Behind the base of a robot, a housing carries the sockets for the cabinet's cables and guards the wires behind them from knocks; the sockets seal themselves. It fits on four posts with M6 threads, on 228 × 200 mm, whose ends stand 137 mm off the wall, and closes against a 2 mm backing sheet of 320 × 280 mm on that wall. It takes a size 24 B power socket (opening 36 × 112 mm, M4 screws on 32 × 130 mm) whose cable leaves downward, two round sockets (20 mm openings, M3 screws on 24 × 24 mm), an M16 air union and an M6 earth stud. Make it for 800 robots a year.

An open tray covers the wiring from five sides and comes off with four screws. It is laser-cut from 3 mm DC01 and folded on four sides with a 3 mm inner radius, so it needs no welding and no tools of its own. Powder coat protects it, but the sheet round the earth stud's hole is masked on both faces, so that the stud and its nut clamp on bare metal and earth the box.

The front is 320 × 280 mm, like the backing sheet. The sides are 137.5 mm deep, so the box rests on its posts and stops 0.5 mm short of the sheet. At the corners, 8 mm reliefs let the folds form, and beyond them the sides stop 0.3 mm short of each other both ways, which leaves a seam of 0.42 mm from edge to edge.

Nothing sits below the power socket, so its plug's cable hangs free. Its M4 screws get nuts. The small sockets' M3 threads are tapped straight into the sheet, where 3 mm gives six turns. The cut edges of the sides are broken, since hands reach inside during service.

CAD program (FreeCAD, mm):

```python
"""Connection box. The origin is the middle of the front's outer face, 140 mm off the wall; Y is up and Z points away from the wall."""

import math
import FreeCAD as App
import Part
from FreeCAD import Vector

CLEARANCE = {3: 3.4, 4: 4.5, 5: 5.5, 6: 6.6, 8: 9, 10: 11, 12: 13.5, 16: 17.5, 20: 22, 24: 26}


def corners(length, width):
    return [(i * length / 2, j * width / 2) for i, j in ((1, 1), (-1, 1), (-1, -1), (1, -1))]


class BOX:
    width, height, depth = 320, 280, 140
    gap = 0.5
    sheet = 3
    bend = 3
    relief = 8
    seam = 0.3
    back = 2
    posts = (228, 200)
    screw = 6
    power = (55, -55)
    data = (70, 65)
    tool = (125, 20)
    air = (125, -35)
    earth = (-80, -55)


class POWER_SOCKET:  # size 24 B
    window = (36, 112)
    screws = (32, 130)


class ROUND_SOCKET:
    window = 20
    screws = (24, 24)


AIR_THREAD = 16


def drill_holes(d, points, at=(0, 0)):
    """Cylinders through the front sheet, at points around `at`."""
    return [Part.makeCylinder(d / 2, BOX.sheet, Vector(at[0] + x, at[1] + y, -BOX.sheet)) for x, y in points]


def bent_flange(angle, edge, rise, width, thickness, radius):
    """A flange that turns back by 90 degrees: its outer face lies at `edge` from the Z axis, towards `angle`, and its end at z = -rise."""
    middle = edge - thickness - radius
    start = middle - 1
    outer = radius + thickness
    diagonal = math.sqrt(0.5)

    def point(x, y):
        return Vector(x, -width / 2, -y)

    def bend(r):
        return point(middle + r * diagonal, outer - r * diagonal)

    profile = Part.Wire([
        Part.LineSegment(point(start, 0), point(middle, 0)).toShape(),
        Part.Arc(point(middle, 0), bend(outer), point(edge, outer)).toShape(),
        Part.LineSegment(point(edge, outer), point(edge, rise)).toShape(),
        Part.LineSegment(point(edge, rise), point(edge - thickness, rise)).toShape(),
        Part.LineSegment(point(edge - thickness, rise), point(edge - thickness, outer)).toShape(),
        Part.Arc(point(edge - thickness, outer), bend(radius), point(middle, thickness)).toShape(),
        Part.LineSegment(point(middle, thickness), point(start, thickness)).toShape(),
        Part.LineSegment(point(start, thickness), point(start, 0)).toShape(),
    ])
    flange = Part.Face(profile).extrude(Vector(0, width, 0))
    return flange.rotated(Vector(0, 0, 0), Vector(0, 0, 1), angle)


def box_cut_outs():
    b = BOX
    length, width = POWER_SOCKET.window
    window = Part.makeBox(length, width, b.sheet, Vector(b.power[0] - length / 2, b.power[1] - width / 2, -b.sheet))
    window = window.makeFillet(3, [e for e in window.Edges if e.BoundBox.ZLength > b.sheet / 2])
    return [
        window,
        *drill_holes(CLEARANCE[b.screw], corners(*b.posts) + [b.earth]),
        *drill_holes(CLEARANCE[4], corners(*POWER_SOCKET.screws), b.power),
        *drill_holes(ROUND_SOCKET.window, [b.data, b.tool]),
        *drill_holes(AIR_THREAD + 0.5, [b.air]),
        *drill_holes(3, corners(*ROUND_SOCKET.screws), b.data),
        *drill_holes(3, corners(*ROUND_SOCKET.screws), b.tool),
    ]


b, corner, rise = BOX, BOX.relief, BOX.depth - BOX.back - BOX.gap
sheets = []
for length, width in ((b.width - 2 * corner + 2, b.height - 2 * corner), (b.width - 2 * corner, b.height - 2 * corner + 2)):
    sheets.append(Part.makeBox(length, width, b.sheet, Vector(-length / 2, -width / 2, -b.sheet)))
for angle, across, along in ((0, b.width, b.height), (90, b.height, b.width), (180, b.width, b.height), (270, b.height, b.width)):
    sheets.append(bent_flange(angle, across / 2, rise, along - 2 * corner, b.sheet, b.bend))
    half = along / 2 - b.sheet - b.seam
    side = Part.makeBox(b.sheet, 2 * half, rise - corner, Vector(across / 2 - b.sheet, -half, -rise))
    sheets.append(side.rotated(Vector(0, 0, 0), Vector(0, 0, 1), angle))  # beyond the bend the sides meet at the corners

box = sheets[0].multiFuse(sheets[1:]).removeSplitter()
result = box.cut(box_cut_outs())
Part.show(result)
```
